First arm of a two-arm screen support on a test aircraft. It clamps on an upright steel pole of 32 mm diameter, at any height and angle, and is reset by hand with one hex key.

The second arm turns on a vertical M8 screw, 210 mm from the pole's axis, and rests on a 38 mm plastic friction disc on top of this arm. The M8 screw threads into this arm, and a locking screw follows it from below in the same thread. The second arm carries a 3 kg screen 145 mm further out.

In a hard landing the screen weighs 120 N, with both arms in line. Keep it light, and leave no sharp edges where hands go. Only two a year.

Two a year rules out a casting, so I mill the arm from a block of 6061-T6 and anodise it black, with bore and threads masked.

At the pole it is a 48 mm collar, 32 mm high, bored 32.2 mm to slide freely. An M8 set screw through the back locks height and angle together; the wall of about 8 mm holds its thread. The outer end is a 40 mm round, just larger than the friction disc. Its M8 thread runs through the full 32 mm, which leaves room for the locking screw.

Between them the arm is 26 mm wide. A pocket from below, 18 mm wide and 24 mm deep, leaves 4 mm sides and an 8 mm top. At the pocket's inner end the moment is 120 N x 0.327 m = 39 N m. With a section modulus of about 1,750 mm³, that is 22 MPa. Fillets of 8 mm join the arm to both rounds.

Left square, the edges round its top, its underside and the pocket's mouth would be sharp, just where hands take hold. So they all get a 0.5 mm chamfer; the outer end keeps a 39 mm flat under the 38 mm disc.

The part in FreeCAD (millimetres):

```python
"""Inner link."""

import math

import FreeCAD as App
import Part
from FreeCAD import Vector

POLE_D = 32
LINK_H = 32
LINK_W = 26
COLLAR_D = 48
KNUCKLE_D = 40
INNER_LINK = 210
LINK_POCKET, LINK_FILLET = (18, 24), 8  # width, depth
UP = Vector(0, 0, 1)


def flip(p):
    return Vector(p.x, -p.y, p.z)


def neck(x, radius, side):
    """Fillet from a round end at x to the link's +Y side: its start, middle and end."""
    end = Vector(x, 0, 0)
    reach = radius + LINK_FILLET
    y = LINK_W / 2 + LINK_FILLET
    centre = Vector(x + side * math.sqrt(reach**2 - y**2), y, 0)
    start = end + (centre - end) * (radius / reach)
    stop = centre - Vector(0, LINK_FILLET, 0)
    inward = (start - centre) + (stop - centre)
    middle = centre + inward * (LINK_FILLET / inward.Length)
    return start, middle, stop


def link_outline(span, root_d):
    a, b, c = neck(0, root_d / 2, 1)
    f, e, d = neck(span, KNUCKLE_D / 2, -1)
    edges = [
        Part.Arc(flip(a), Vector(-root_d / 2, 0, 0), a),
        Part.Arc(a, b, c),
        Part.LineSegment(c, d),
        Part.Arc(d, e, f),
        Part.Arc(f, Vector(span + KNUCKLE_D / 2, 0, 0), flip(f)),
        Part.Arc(flip(f), flip(e), flip(d)),
        Part.LineSegment(flip(d), flip(c)),
        Part.Arc(flip(c), flip(b), flip(a)),
    ]
    return Part.Face(Part.Wire([edge.toShape() for edge in edges]))


def link_pocket(span):
    r = LINK_POCKET[0] / 2
    length = span - COLLAR_D - 8
    x1 = span / 2 - length / 2 + r
    x2 = span / 2 + length / 2 - r
    edges = [
        Part.LineSegment(Vector(x1, -r, 0), Vector(x2, -r, 0)),
        Part.Arc(Vector(x2, -r, 0), Vector(x2 + r, 0, 0), Vector(x2, r, 0)),
        Part.LineSegment(Vector(x2, r, 0), Vector(x1, r, 0)),
        Part.Arc(Vector(x1, r, 0), Vector(x1 - r, 0, 0), Vector(x1, -r, 0)),
    ]
    return Part.Face(Part.Wire([edge.toShape() for edge in edges]))


part = link_outline(INNER_LINK, COLLAR_D).extrude(UP * LINK_H)
part = part.cut(link_pocket(INNER_LINK).extrude(UP * LINK_POCKET[1]))
ends = [e for e in part.Edges if e.BoundBox.ZMax < 0.01 or e.BoundBox.ZMin > LINK_H - 0.01]
part = part.makeChamfer(0.5, ends)  # top, underside and the pocket's mouth, where hands take hold
part = part.cut(Part.makeCylinder(POLE_D / 2 + 0.1, LINK_H + 2, Vector(0, 0, -1)))
part = part.cut(Part.makeCylinder(4, LINK_H + 2, Vector(INNER_LINK, 0, -1)))  # M8
part = part.cut(
    Part.makeCylinder(4, COLLAR_D / 2, Vector(-COLLAR_D / 2, 0, LINK_H / 2), Vector(1, 0, 0))
)  # M8 set screw

result = part
Part.show(result)
```
